This belt pulley drives the outer of two concentric tubes in a robot's forearm. Measure from its rear face. An HTD 5M belt, 9 mm wide, runs centred 5.5 mm in; the pulley needs 26 teeth and the belt is slid on from the rear. It comes from the motor's pulley, which has 18 teeth, stands 42 mm to the side and has its only flange at the rear. The outer tube's end is 28 mm in diameter, starts 9 mm in, offers a 22 mm long seat and has a key 3 mm wide. The inner tube runs in a ball bearing of 32 mm outside diameter, and this pulley must hold 6 mm of that bearing's width at the rear face, on the same axis. Torque peaks at 2.2 N m at speeds up to about 3,600 rpm. It runs dry inside a closed housing, and we build 400 arms a year.

Bearing, belt and tube crowd into the same few millimetres, so the wall under the teeth settles the design. With 26 teeth the outside is 40.2 mm and the grooves reach down to a radius of 18.0. The bearing's bore has a radius of 16.0, which leaves 2 mm. I use 7075-T6, which is strong enough for that wall and light on a fast tube.

It is turned with the 32 mm and 28 mm bores in one setting, so that both tubes share an axis, and then the grooves and the keyway are cut. Both bores are slip fits: 0.02 mm over the bearing, and 0.04 mm over the tube's seat, which is ground to 27.96 mm. Retaining compound must therefore hold the bearing's ring in the pulley and the pulley on the tube; without it the ring would creep under the belt's pull and wear the thin wall. The toothed face is 11 mm for the 9 mm belt. There is one flange only, on the far side, so that the belt slides on from the rear.

A 35 mm hub carries on to 31 mm of length and covers the tube's whole 22 mm seat. The key sees 2.2 N m / 14 mm = 157 N, which is little.

The part in FreeCAD (millimetres):

```python
"""A4 pulley."""

import math
import FreeCAD as App
import Part
from FreeCAD import Vector

BELT_PITCH = 5
PULLEY_FACE = 11
SMALL_TEETH = 18
LARGE_TEETH = 26
ARM_BELT_TEETH = 39
GROOVE_W = 3.1
GROOVE_DEPTH = 2.16
PITCH_LINE = 0.572
BELT_FLANGE = 2.2
# A parallel key, DIN 6885 A: what a thin tube's wall takes; its hubs are slotted to suit
TUBE_KEY_WIDTH = 3
TUBE_KEY_WAY = 1.4  # the depth of its keyway in the hub
TUBE_BEARING = (20, 32, 7)
EASY = 0.02
MOTOR_Y = 42
A4_PULLEY_X = (-179, -210)
A4_PULLEY_HUB = 35
OUTER_SEAT = 28


def turn(points):
    """Revolves the profile (radius, height) about the z axis."""
    corners = [Vector(r, 0, z) for r, z in points]
    face = Part.Face(Part.makePolygon(corners + corners[:1]))
    return face.revolve(Vector(0, 0, 0), Vector(0, 0, 1), 360)


def key_solid(length, width, height):
    r = width / 2
    c = length / 2 - r
    wire = Part.Wire([
        Part.LineSegment(Vector(-c, -r, 0), Vector(c, -r, 0)).toShape(),
        Part.Arc(Vector(c, -r, 0), Vector(c + r, 0, 0), Vector(c, r, 0)).toShape(),
        Part.LineSegment(Vector(c, r, 0), Vector(-c, r, 0)).toShape(),
        Part.Arc(Vector(-c, r, 0), Vector(-c - r, 0, 0), Vector(-c, -r, 0)).toShape(),
    ])
    return Part.Face(wire).extrude(Vector(0, 0, height))


def keyway(bore_d, low, high, width, way):
    return Part.makeBox(bore_d / 2 + way, width, high - low, Vector(0, -width / 2, low))


def pitch_radius(teeth):
    return teeth * BELT_PITCH / (2 * math.pi)


def belt_legs(wheels):
    """The straights and wraps of a belt that runs clockwise over wheels (x, y, pitch radius); a roller on its back has a negative radius."""
    pairs = list(zip(wheels, wheels[1:] + wheels[:1]))
    normals = [math.atan2(v - y, u - x) + math.acos((r - q) / math.hypot(u - x, v - y)) for (x, y, r), (u, v, q) in pairs]
    legs = []
    for (a, b), normal, onward in zip(pairs, normals, normals[1:] + normals[:1]):
        wrap = (math.copysign(1, b[2]) * (normal - onward)) % (2 * math.pi)
        legs += [(math.sqrt(math.dist(a[:2], b[:2]) ** 2 - (a[2] - b[2]) ** 2), a, normal, False), (abs(b[2]) * wrap, b, normal, True)]
    return legs


def belt_point(wheels, s, h=0):
    """The point s along a belt from where it leaves its first pulley, and h outside its pitch line."""
    legs = belt_legs(wheels)
    s %= sum(leg[0] for leg in legs)
    for length, (x, y, r), normal, curved in legs:
        if s <= length:
            turned, along = (normal - s / r, 0) if curved else (normal, s)
            return x + (r + h) * math.cos(turned) + along * math.sin(turned), y + (r + h) * math.sin(turned) - along * math.cos(turned)
        s -= length


ARM_WHEELS = [(0, 0, pitch_radius(LARGE_TEETH)), (MOTOR_Y, 0, pitch_radius(SMALL_TEETH))]


def belt_phase():
    """Where a tooth of the arm's belts lies on the large pulley, in degrees."""
    x, y = belt_point(ARM_WHEELS, (ARM_BELT_TEETH - 3 + 0.5) * BELT_PITCH)
    return math.degrees(math.atan2(y, x))


def grooves(teeth, low, start=0):
    """The HTD 5M grooves of a pulley, to be cut from it."""
    groove = key_solid(2 * GROOVE_DEPTH, GROOVE_W, PULLEY_FACE)
    groove.translate(Vector(pitch_radius(teeth) - PITCH_LINE, 0, low))
    return [groove.rotated(Vector(0, 0, 0), Vector(0, 0, 1), start + i * 360 / teeth) for i in range(teeth)]


LARGE_R = pitch_radius(LARGE_TEETH) - PITCH_LINE
A4_PULLEY_L = A4_PULLEY_X[0] - A4_PULLEY_X[1]


def large_rim(low, hub_r):
    """Its one flange is on the wrist's side, and that of the motor's pulley on the other, so that the belt slides on."""
    top = low + PULLEY_FACE
    return [(LARGE_R, low), (LARGE_R, top), (LARGE_R + BELT_FLANGE, top), (LARGE_R + BELT_FLANGE, top + 1), (hub_r, top + 1)]


A4_PULLEY_PROFILE = [(TUBE_BEARING[1] / 2 + 0.3, 0), *large_rim(0, A4_PULLEY_HUB / 2), (A4_PULLEY_HUB / 2, A4_PULLEY_L), (OUTER_SEAT / 2 + 0.5, A4_PULLEY_L),
                     (OUTER_SEAT / 2, A4_PULLEY_L - 0.5), (OUTER_SEAT / 2, TUBE_BEARING[2] - 1), *[((TUBE_BEARING[1] + EASY) / 2, z) for z in (TUBE_BEARING[2] - 1, 0.3)]]
LARGE_PHASE = belt_phase()

pulley = turn(A4_PULLEY_PROFILE)
pulley = pulley.cut(grooves(LARGE_TEETH, 0, LARGE_PHASE + 90))
pulley = pulley.cut(keyway(OUTER_SEAT, 0, A4_PULLEY_L, TUBE_KEY_WIDTH, TUBE_KEY_WAY))

result = pulley.removeSplitter()
Part.show(result)
```
